Flat film, 160 mm wide, has to be folded in half lengthwise before it becomes a sachet. This part is the inner guide it wraps round on the way down.

The datum is the throat, where the fold line reaches the front of an upright tube. The tube is 30 mm wide with a round front, and its top is cut square to a fold line that leans back 13 degrees from vertical. The part is welded onto that top. The film comes off a 14 mm rod, 91 mm behind and 254 mm above the throat. A collar surrounds the film's outside from 3 to 76 mm up the fold line, and leaves it a 1 mm gap.

A 16 mm fill pipe comes down inside from the rear, 29 degrees from vertical, and passes 36 mm behind the throat at its height. The cabinet's sloping top begins 89 mm behind and 51 mm above the throat, and rises to the rear at 36 degrees.

The drive can pull the film with 78 N at most. The part is wiped daily. 300 a year.

Film creases wherever its path changes suddenly, so the guide changes from wide to narrow at an even rate. It is a half cone with flat flanks, 166 mm long. At the mouth its radius is 50 mm, and the half round measures π x 50 = 157 mm, nearly the film's full width. At the foot the radius is 15 mm, the same as the tube's front, so the film passes onto the tube without a step.

I cut it by laser from 1 mm 304 and press it to shape. It is then polished, because the film slides over its outside and it has to wipe clean. The film turns by about 20 degrees over the mouth's edge, which would score it if it were square, and the other edges could cut the hand that wipes them. So every edge but the welded foot is rounded to 0.45 mm from both faces, which leaves at most 0.1 mm of flat between the two rounds. The corners of the flanks are rounded to 3 mm, so that none is left as a point.

The back stays open for the fill pipe. At the foot the flanks are 28 mm apart inside, which leaves 6 mm on each side of the pipe. They reach 32 mm back there and 91 mm near the top, still clear of the cabinet's slope by more than 20 mm.

CAD program (build123d, mm):

```python
"""Former trough. Its origin is the throat; z runs up the fold line, which leans back 13 degrees from vertical, and x points forward, square to it."""

from build123d import *

X = Vector(1, 0, 0)
Y = Vector(0, 1, 0)
Z = Vector(0, 0, 1)
CUT = Mode.SUBTRACT
TUBE_W = 30
FORMER_T = 1
TROUGH_L = 166
MOUTH_R = 50
FLANK_REACH = 110
TROUGH_SIDE = [(-50, TROUGH_L), (-52, 156), (-78, 154), (-92, 138), (-54, 80), (-26.5, -20)]  # runs on below the foot, whose corners stay square
CORNER_R = 3
EDGE_R = 0.45  # from both faces; the leaning flanks are 0.98 thick, too thin for twice 0.5


def place(at, way=Z, across=None):
    """A frame at a point, its z along way and its x along across."""
    return Location(Plane(at, x_dir=across or (Y if abs(way.X) > 0.99 else X), z_dir=way))


def prism(points, height, frame=Location(), radius=0, mode=Mode.ADD):
    with BuildSketch(Plane(frame)) as outline:
        Polygon(*points, align=None)
        if radius:
            fillet(outline.vertices(), radius)
    extrude(outline.sketch, height, dir=Plane(frame).z_dir, mode=mode)


def u_solid(offset, zs, mode=Mode.ADD):
    """What the film wraps, grown by offset: a half cone whose ridge is the z axis, and two flat flanks."""
    sections = []
    for z in zs:
        centre = TUBE_W / 2 + (MOUTH_R - TUBE_W / 2) * z / TROUGH_L
        r = centre + offset
        with BuildSketch(Plane.XY.offset(z)) as section:
            with BuildLine():
                ThreePointArc((-centre, -r), (offset, 0), (-centre, r))
                Polyline((-centre, r), (-FLANK_REACH, r), (-FLANK_REACH, -r), (-centre, -r))
            make_face()
        sections.append(section.sketch.face())
    loft(sections, ruled=True, mode=mode)


def u_shell(out, side):
    """A sheet round the film's path, out from the trough's face, trimmed to a side view with round corners."""
    length = max(z for _, z in side)
    u_solid(out, (0, length + 1))  # the side view trims the mouth too
    u_solid(out - FORMER_T, (0, length + 1), CUT)
    prism([(5, side[-1][1]), (5, length), *side], 3 * MOUTH_R, place((0, 1.5 * MOUTH_R, 0), -Y), CORNER_R, Mode.INTERSECT)


with BuildPart() as trough:
    u_shell(0, TROUGH_SIDE)
    # round both rims of every cut face; the foot stays square for its weld
    cut_faces = [face for kind in (GeomType.PLANE, GeomType.CYLINDER) for face in trough.faces().filter_by(kind)]
    fillet([edge for face in cut_faces for edge in face.edges().filter_by(Axis.Y, reverse=True) if edge.center().Z > 1], EDGE_R)

result = trough.part
```
